A camera head turns on a fixed upright post. I need the housing that holds its bearings and carries the head's box. Zero is the underside of that box.

Fixed side: the post's flange, 48 mm across, ends 13 mm below zero. The foot under it, 92 mm wide, ends 20 mm below. Two 20 × 32 × 7 mm bearings sit on the post, stacked from 12 below to 2 above.

Turning side: the box's floor is 4 mm thick with a 38.1 mm hole. On it lies the drive's bracket, 7 mm thick, with a 38.03 mm bore and M4 threads at 56 × 26 mm. This bracket must be centred on the bearings, or the worm gear runs badly. The gear's sleeve, 23 mm across, comes down on the inner rings.

The head weighs 4 kg and may be knocked with 50 N, 100 mm up. Visible from outside. 50 per year.

What matters is that bearings and drive share one axis, so both are placed by this one turned piece of 6061-T6.

The bore, 32.03 mm, takes both bearings with retaining compound. A lip above them, 2 mm thick, carries the head's weight and leaves 29 mm open for the gear's sleeve. A spigot of 38 mm rises 7 mm: 4 through the box's floor and 3 into the bracket, which it centres.

The body is a disc 108 mm across and 18 thick, which tapers to the foot's 92 mm below and clears it by 2 mm. A recess of 72 mm, 6 deep, clears the post's flange by 1 mm and hides the heads of four M4 screws. They clamp housing, box and bracket together.

The bearings' centres lie only 7 mm apart. The knock acts 101.5 mm above the upper one's centre, so it puts 775 N on the upper and 725 N on the lower, the price of a low head.

The part in FreeCAD (millimetres):

```python
"""Pan housing."""

import FreeCAD as App
import Part
from FreeCAD import Vector

CLEAR = {2: 2.4, 2.5: 2.9, 3: 3.4, 4: 4.5, 5: 5.5, 6: 6.6, 8: 9}
DOWN = Vector(0, 0, -1)


def grid(xs, ys):
    return [(x, y) for x in xs for y in ys]


def both(value):
    return (-value, value)


def turn(profile):
    """Revolves corners (r, z) about the z axis."""
    points = [Vector(r, 0, z) for r, z in profile]
    face = Part.Face(Part.makePolygon(points + points[:1]))
    return face.revolve(Vector(0, 0, 0), Vector(0, 0, 1), 360)


NECK_TOP = 1430
BODY_Z = 1450
PAN_BEARING = (20, 32, 7)
PAN_SCREWS = grid(both(28), both(13))
PAN_Z = NECK_TOP + 2
POST_FLANGE = 7


def pan_housing_profile():
    """From its underside; its top carries the head's body, and its spigot centres the motor bracket."""
    top, seat, r = BODY_Z - PAN_Z, NECK_TOP + POST_FLANGE + 1 - PAN_Z, PAN_BEARING[1] / 2 + 0.015
    lip = seat + 2 * PAN_BEARING[2]
    return [
        (36, 0), (46, 0), (54, 9), (54, top), (19, top),
        (19, lip + 4.6), (18.6, lip + 5), (r + 0.5, lip + 5), (r + 0.5, lip + 2),
        (r - 1.5, lip + 2), (r - 1.5, lip), (r, lip),
        (r, seat + 0.4), (r + 0.4, seat), (36, seat),
    ]


def pan_housing_holes():
    return [
        Part.makeCylinder(CLEAR[4] / 2, 13 + 0.3, Vector(x, y, BODY_Z - PAN_Z + 0.3), DOWN)
        for x, y in PAN_SCREWS
    ]


housing = turn(pan_housing_profile())
housing = housing.cut(pan_housing_holes())

result = housing
Part.show(result)
```
